Six open tube ends on each cross trainer, where hands rest, need closing. The steel tube is 32 mm outside and 28 mm inside, cut square. Four of the six are later covered with rubber, moulded hot and under pressure over tube and closure together, and none of it may get into the tube. The other two stay in sight and meet sweat. The closure is pushed in by hand or with a mallet, must not come out in use, and must leave no sharp edge. With 2,000 machines a year, that makes 12,000.

Cured EPDM rubber stands sweat, and it gives enough to be pushed into a tube without adhesive. For the two ends in sight a moulded plug is the natural form, and 4,000 a year are enough for a mould.

The head is 32 mm across, flush with the tube, and rests on the whole 2 mm thickness of its end. Moulding pressure would press its rim tighter shut, but the middle of the head has nothing beneath it. It rises 7 mm in a dome, so there is no edge for the hand.

The stem is 12 mm long and just under the 28 mm bore. Two ribs stand 0.6 mm beyond the bore all round. They slope toward the tip, so the plug goes in easily and resists coming out, and each seals against the wall.

The plug is hollow from below. That leaves a stem wall of about 2 mm, which lets the ribs give way, and a crown 3 mm thick.

That crown is too weak for the four covered ends. Rubber is moulded at 5 MPa or more, which would put some 2,200 N on the crown over the 23.5 mm hollow, and about 10 MPa of shear on its edge. Hot EPDM bears only a few, so the crown would give way and rubber would get into the tube. Before moulding, these four ends are therefore closed with a steel disc, 28 mm across and 5 mm thick, driven in with a mallet until it lies 2 mm below the end, and welded all round. Even at 15 MPa it is stressed to about 145 MPa, and mild steel yields at 235 MPa.

The disc is asked of the designer of the covered handles, who has other welds to make there. Two of the four tubes stand welded on the wall of another, so the disc would shut in their air, which can blow through the last seam as it heats. A 3 mm hole through that wall, inside the joint, lets the air out. The designer of the rubber cover is asked to let it fill the room of the plug's head and the 2 mm above the disc. With its own 2 mm, the cover is then 11 mm thick there and takes longer to cure.

CAD program (OpenSCAD, mm):

```openscad
// Tube plug, for the two ends in sight.

$fn = 96;

GRIP_D = 32;
BARB = 0.6;

function unit(v) = v / norm(v);

// The points of an arc of radius r that rounds corner p between its neighbours a and b.
function fillet(a, p, b, r) =
    let (
        u = unit(a - p),
        v = unit(b - p),
        half = acos(u * v) / 2,
        centre = p + unit(u + v) * r / sin(half),
        first = p + u * r / tan(half) - centre,
        start = atan2(first[1], first[0]),
        sweep = -sign(cross(u, v)) * (180 - 2 * half),
        steps = ceil($fn * abs(sweep) / 360)
    )
    [for (i = [0:steps])
        let (angle = start + sweep * i / steps)
        centre + r * [cos(angle), sin(angle)]];

// A polygon of [x, y, corner radius].
module outline(corners) {
    n = len(corners);
    points = [for (c = corners) [c[0], c[1]]];
    polygon([for (i = [0:n - 1])
        each corners[i][2] > 0
            ? fillet(points[(i + n - 1) % n], points[i], points[(i + 1) % n], corners[i][2])
            : [points[i]]]);
}

// A solid about Z from an outline of [r, z, corner radius].
module spun(corners) {
    rotate_extrude() outline(corners);
}

// The ribs of a round plug in a bore of radius r, from its flange downward.
function barbed(r, starts) =
    [for (z = starts) each [
        [r + 0.01 * z, z, 0],
        [r + BARB, z, 0],
        [r + 0.01 * (z - 2.5), z - 2.5, 0]
    ]];

function plug_head() =
    let (r = GRIP_D / 2)
    [[0, 7, 0], [r - 5, 7, 8], [r, 2, 1.5], [r, 0, 0]];

module tube_plug() {
    r = GRIP_D / 2;
    spun([
        each plug_head(),
        [r - 2, 0, 0],
        each barbed(r - 2, [-3, -8]),
        [r - 2.12, -12, 0],
        [r - 4, -12, 0],
        [r - 4.3, 4, 4],
        [0, 4, 0]
    ]);
}

tube_plug();
```
